Behind a motor's angle sensor, one part must keep the sensor's stator in its housing and still leave the shaft within reach. The datum is the stator's rear rim.
- Housing: internal thread M38 × 0.75, from 0.5 to 3.5 mm behind the datum, where the housing ends. Nothing may stand out beyond it.
- Stator: 37 mm across. Only its outer rim, 2 mm wide, may be pressed.
- The sensor's rotor turns flush with the datum, and the 9.5 mm shaft ends 1 mm behind it, at up to 5,000 rpm.
- A fitter screws an M4 tool into the shaft's end from the rear.
- It is tightened by hand tool and secured with threadlocker.
- 3,000 are needed each year.

A threaded ring loads the rim evenly all round and needs no screws in a thin housing wall. It is turned from 6061-T6 bar, 3.2 mm thick. A ring of 3.5 mm would finish flush with the housing only if every length were exact. With ±0.1 mm each on the ring, the stator and the housing's depth, it could stand out by 0.3 mm, which is not allowed. At 3.2 mm the ring lies 0.3 mm inside the housing, and is flush at worst. Less its own 0.5 mm chamfer, it engages 2.2 mm of thread, just under three turns.

The front is recessed 1.5 mm deep over 33 mm. That leaves contact only on the stator's rim, which starts at the same diameter, and gives the turning shaft end 0.5 mm of clearance.

The centre is closed down to a 10 mm bore. The M4 tool passes through it, while most of the sensor stays covered. Two 3 mm holes at radius 12 mm take a pin spanner, since a sunk ring offers nothing else to grip. The holes go right through the 1.7 mm web, and behind them lies the part of the stator that may not be pressed. Pins of 3 mm would end only 0.2 mm short of the datum, so the spanner's are ground to 2.5 mm: they still fill the web, and stay 0.7 mm clear.

The model, in build123d:

```python
"""Clamp ring."""

from build123d import *

LEAD_IN = 0.5  # chamfer on the ring's outer edges and the rear of its bore
BOSS_L = 22
BOSS_FLOOR = 2.5
RESOLVER_L = 16
CLAMP_THREAD = 38
CLAMP_SUNK = 0.3  # how far the ring lies inside the housing: 0.1 each for the ring, the stator and the housing's depth
CLAMP_L = BOSS_L - BOSS_FLOOR - RESOLVER_L - CLAMP_SUNK
CLAMP_BORE, CLAMP_RECESS_D, CLAMP_RECESS_L, CLAMP_PIN_R, CLAMP_PIN_D = 10, 33, 1.5, 12, 3
UP = (Align.CENTER, Align.CENTER, Align.MIN)


def half_section(*corners):
    """Sketch through (radius, z) corners, to revolve about z."""
    with BuildSketch(Plane.XZ) as section:
        with BuildLine():
            Polyline(*corners, close=True)
        make_face()
    return section.sketch


def ring_section(bore, outside, length, edge=LEAD_IN):
    r, big = bore / 2, outside / 2
    return half_section((r + edge, 0), (big - edge, 0), (big, edge), (big, length - edge), (big - edge, length), (r + edge, length), (r, length - edge), (r, edge))


with BuildPart() as ring:
    revolve(ring_section(CLAMP_BORE, CLAMP_THREAD, CLAMP_L), Axis.Z)
    Cylinder(CLAMP_RECESS_D / 2, CLAMP_RECESS_L, align=UP, mode=Mode.SUBTRACT)
    with Locations((0, 0, CLAMP_L)), PolarLocations(CLAMP_PIN_R, 2):  # for a spanner with pins 2.5 long, which end short of the stator
        Hole(CLAMP_PIN_D / 2)

result = ring.part
```
